- Joins a pair of tension springs to one draw rod, low in the base of a heat press. Two per press, 800 a year.
- Springs: 38 mm outside, 3.5 mm wire, with hooked ends. Their axes lie 26 mm either side of the yoke's middle.
- The M8 draw rod runs between the springs, in their plane, and pulls at the middle. Turning it sets the tension.
- Pull: up to 219 N from each spring, changing at every stroke.
- Room: 106 mm between the frame's rails.
- Indoors, with lint; the yoke is adjusted after painting.

The rod pulls at the middle and the springs 26 mm out, so the yoke is a short beam with 219 N x 26 mm = 5.7 N m at its centre. A 16 mm round bar in S235, cross-drilled and tapped M8, sees about 50 MPa there. The bar's full thickness gives 16 mm of thread.

The hooks need a round seat that does not nick the wire. Two grooves of 2 mm radius, turned at ±26 mm, fit the 3.5 mm wire and stop the hooks from wandering. At 64 mm long, the bar keeps a full shoulder outside each groove and stays well inside the rails.

Turning and one cross hole make the whole piece. Zinc plating, at 8 microns, protects the bar and leaves the thread free to run on the rod, which powder coat would not.

CAD program (CadQuery, mm):

```python
"""Spring yoke."""

import cadquery as cq

SIDES = (-1, 1)
SPRING_Y = 26
YOKE_D, YOKE_L, HOOK_R = 16, 64, 2


def make_spring_bar():
    """The springs' hooks turn in its two round grooves."""
    grooves = (
        cq.Workplane("XZ")
        .pushPoints([(YOKE_D / 2, s * SPRING_Y) for s in SIDES])
        .circle(HOOK_R)
        .revolve(360, (0, 0, 0), (0, 1, 0))
    )
    return cq.Workplane("XY").cylinder(YOKE_L, YOKE_D / 2).cut(grooves)


yoke = make_spring_bar().cut(
    cq.Workplane("YZ").circle(4).extrude(YOKE_D, both=True)  # M8
)

result = yoke
```
